Kit bolts screw into the sides of a toy's closed motor box by four of these threaded sockets, 400,000 a year. Each stands in a round recess of 12.4 mm diameter in the box's ABS wall and can't be reached from inside. With the recess floor as datum, the box's outer face lies at 2 mm, and a 13 mm spacer bears on the socket's outer end at 10.5 mm. The bolt comes in from that end as far as the floor, where a well of 9 mm diameter and 0.6 mm depth keeps its tip clear. Its trapezoidal thread is 8.5 mm across, with 2.5 mm pitch and 1 mm depth. A child's hard tightening can pull outwards with up to 400 N, and also tries to turn the socket. Indoor use.

A socket moulded with the wall would need a core from inside, and so a hole into the box. A separate boss in the wall's own ABS can be welded by ultrasound into the blind recess, and the weld takes both the pull and the twist.

From foot to outer end it is 10.5 mm long. Its first 3 mm are a straight 12.3 mm, which centres it in the recess with 0.1 mm of play; above that it tapers for the mould. A flat foot would lack the energy director that starts the melt, and its weld couldn't be trusted with 400 N. So a 90 degree ridge, 0.4 mm high, stands out from the foot on a circle of 10.4 mm diameter. It makes the part 10.9 mm long as moulded, and melts in welding until the foot is down on the recess floor.

The thread is a single ridge of 330 degrees, 7 mm above the foot. Two plain core pins meet along it, so nothing has to unscrew. The bore is 8.8 mm at the ridge and opens slightly towards both ends, which leaves a wall of about 1.7 mm. A 0.5 mm lead-in at the outer end helps a child to start the bolt.

The model, in CadQuery:

```python
"""Socket boss. A threaded boss on the side of the motor box. It is welded into a blind recess, so that the shell's wall stays shut behind it.
Drawn as moulded, with the energy director under its foot. z = 0 is the foot, which lies on the recess floor once that ridge has melted."""

import math
import cadquery as cq

WALL = 3  # the link that lies between the spacer and a side beam of the toy
DRAFT = 0.6
THREAD_D = 8.5
THREAD_PITCH = 2.5
THREAD_DEPTH = 1
CREST = 0.8
THREAD_BORE, RIDGE_TURN, THREAD_PLAY = 8.8, 330, 0.24  # the socket has nearly one turn of thread, which leaves a plain mould and bears 400 N
LEAD_IN = 0.5
SPACER_H = 5.5
BEAM_Y = 32  # inner face of that beam, from the box's middle, as are MOUNT_THREAD_Z, MOUNT_Z and MOUNT_FOOT_Z
MOUNT_D = 12.4
MOUNT_THREAD_Z = 20
MOUNT_Z = BEAM_Y - WALL - SPACER_H
MOUNT_FOOT_Z = 13
MOUNT_WAIST = 3
WELD_PLAY = 0.1
DIRECTOR_R, DIRECTOR_H = 5.2, 0.4  # the 90 degree ridge under the foot that melts in welding


def turned(*corners):
    """A solid turned about the z axis from the (radius, z) corners of its profile."""
    return cq.Workplane("XZ").polyline(corners).close().revolve()


def thread_ridge(middle_z):
    """One turn of thread in the bore, whose middle lies at middle_z on the +x side."""
    root_r, slope = THREAD_D / 2 - THREAD_DEPTH, (THREAD_PITCH / 2 - CREST) / THREAD_DEPTH
    tip_r, foot_r, rise = THREAD_BORE / 2 - THREAD_DEPTH, THREAD_BORE / 2 + 0.15, THREAD_PITCH * RIDGE_TURN / 360
    half = lambda r: (CREST - THREAD_PLAY) / 2 + slope * (r - root_r)
    helix = cq.Wire.makeHelix(THREAD_PITCH, rise, foot_r)
    return (
        cq.Workplane("XZ")
        .polyline([(tip_r, -half(tip_r)), (foot_r, -half(foot_r)), (foot_r, half(foot_r)), (tip_r, half(tip_r))])
        .close()
        .sweep(cq.Workplane(obj=helix), isFrenet=True)
        .rotate((0, 0, 0), (0, 0, 1), -RIDGE_TURN / 2)
        .translate((0, 0, middle_z - rise / 2))
    )


length = MOUNT_Z - MOUNT_FOOT_Z
middle_z = MOUNT_THREAD_Z - MOUNT_FOOT_Z
slant = math.tan(math.radians(DRAFT))
boss_r, bore_r = (MOUNT_D - WELD_PLAY) / 2, THREAD_BORE / 2
mouth_r, mouth_h = bore_r + LEAD_IN, LEAD_IN + 0.1

boss = turned(
    (0, 0), (boss_r, 0), (boss_r, MOUNT_WAIST), (boss_r - (length - MOUNT_WAIST) * slant, length), (0, length)
).edges("<Z or >Z").chamfer(0.3)

# the bore widens from the middle of the thread toward both ends
bore = turned(
    (0, 0), (bore_r + middle_z * slant, 0), (bore_r, middle_z), (bore_r + (length - middle_z) * slant, length), (0, length)
)
lead_in = turned((0, length), (mouth_r, length), (mouth_r - mouth_h, length - mouth_h), (0, length - mouth_h))
director = turned((DIRECTOR_R, -DIRECTOR_H), (DIRECTOR_R + DIRECTOR_H, 0), (DIRECTOR_R - DIRECTOR_H, 0))  # energy director

result = boss.cut(bore).union(thread_ridge(middle_z)).cut(lead_in).union(director)
```
